Each end of a grapple's two hinge pins is carried by the frame in a hardened bush of 75 outside diameter, and this part holds that bush in the frame's side plate. Measured from the frame's middle plane, the 15 thick plate has its outer face at 250, a cylinder eye ends at 159 on the inside, and the shell's ear begins at 266 on the outside; the bush's 4 thick flange and some side play must fit there too. The plate doesn't close round this part: on the side away from the other hinge it leaves it bare, from 31° above level to 70° below. A shell that bites alone loads it with 280 kN across the pin, away from the other hinge and about 12° above level; the bush must be greased from outside, and 600 are wanted a year.

A 15 plate alone is far too short for the bush, so a thick ring spreads the load: S355, 140 across and 96 long, from 164 to 260. That leaves 6 outside for the bush's flange and 2 of play, and 5 inside.

At 280 kN the ring's section carries 280,000/(65 × 96) = 45 MPa, and the plate's edge 280,000/(140 × 15) = 133 MPa. The large diameter is there for the plate's sake.

The 280 kN push the ring toward its bare side, where no plate edge backs it. So the 133 MPa is a pull, which the weld round the other 259° must pass on. That weld is 316 long; with a fillet of leg 10 on both faces of the plate, 7 through the throat, it carries 280,000/(2 × 316 × 7) = 63 MPa on average, without the tilt below.

The 133 MPa is for a central load only. The ring's middle, at 212, lies 30.5 inside the plate's, at 242.5, so the load also tilts the ring with up to 280 × 30.5 = 8,540 N m and bends the plate. As the plate gives, the 65 pin bears harder toward the bush's outer end. At worst the load rests on the outer 3 × 17.5 = 52.5 and peaks at 2 × 280,000/(65 × 52.5) = 164 MPa, which hardened steel stands. How much bending stays in the plate and its weld depends on the pin's play, and must be worked out for the whole frame before the plate's 15 is settled.

It is turned from hollow bar with stock left in the bore and on the outer end. Both are finished once the frame is welded, in line with the opposite boss, as welding would spoil a finished bore. A lead-in at the outer end starts the bush. An M10 × 1 grease hole enters at half length, on the side that the plate leaves bare.

CAD program (OpenSCAD, mm):

```openscad
// Hinge boss. z = 0 is its inner end, 164 from the frame's middle plane, and z points outward.

$fn = 192;
eps = 0.01;

LEAD_IN = 1;
GREASE_D = 10;
GREASE_DRILL = 9;
GREASE_THREAD = 9;
EAR_T = 40;
PIN_D = 65;
BUSH_WALL = 5;
EYE_PLAY = 3;
LINK_PLAY = 1.5;
BUSH_PROUD = 2;
LINK_T = 100;
LINK_SPOT = 1.5;
LINK_FLANGE_T = 12;
BOSS_D = 140;
BOSS_TO = 260;
EYE_T = 50;

LINK_SEAT_Y = LINK_T / 2 - LINK_SPOT;
LEVER_Y = LINK_SEAT_Y + LINK_FLANGE_T + LINK_PLAY;
EYE_BUSH_L = EYE_T + 2 * BUSH_PROUD;
CYLINDER_Y = LEVER_Y + EAR_T + EYE_PLAY + EYE_BUSH_L / 2;
BOSS_FROM = CYLINDER_Y + EYE_BUSH_L / 2 + EYE_PLAY + BUSH_PROUD;
BOSS_L = BOSS_TO - BOSS_FROM;
BUSH_D = PIN_D + 2 * BUSH_WALL;

// The room of a bore through a plate, with a lead-in at the top.
module bored(d, thickness) {
    rotate_extrude()
        polygon([
            [0, -eps],
            [d / 2, -eps],
            [d / 2, thickness - LEAD_IN],
            [d / 2 + LEAD_IN, thickness],
            [d / 2 + LEAD_IN, thickness + eps],
            [0, thickness + eps]
        ]);
}

// The room of a grease hole from z = 0 downward, through the wall.
module grease_hole(wall) {
    depth = wall + GREASE_DRILL / 2;
    translate([0, 0, -GREASE_THREAD])
        cylinder(d = GREASE_D, h = GREASE_THREAD + eps);
    translate([0, 0, -depth])
        cylinder(d = GREASE_DRILL, h = depth);
}

difference() {
    cylinder(d = BOSS_D, h = BOSS_L);
    bored(BUSH_D, BOSS_L);
    translate([BOSS_D / 2, 0, BOSS_L / 2])
        rotate([0, 90, 0])
            grease_hole((BOSS_D - BUSH_D) / 2);
}
```
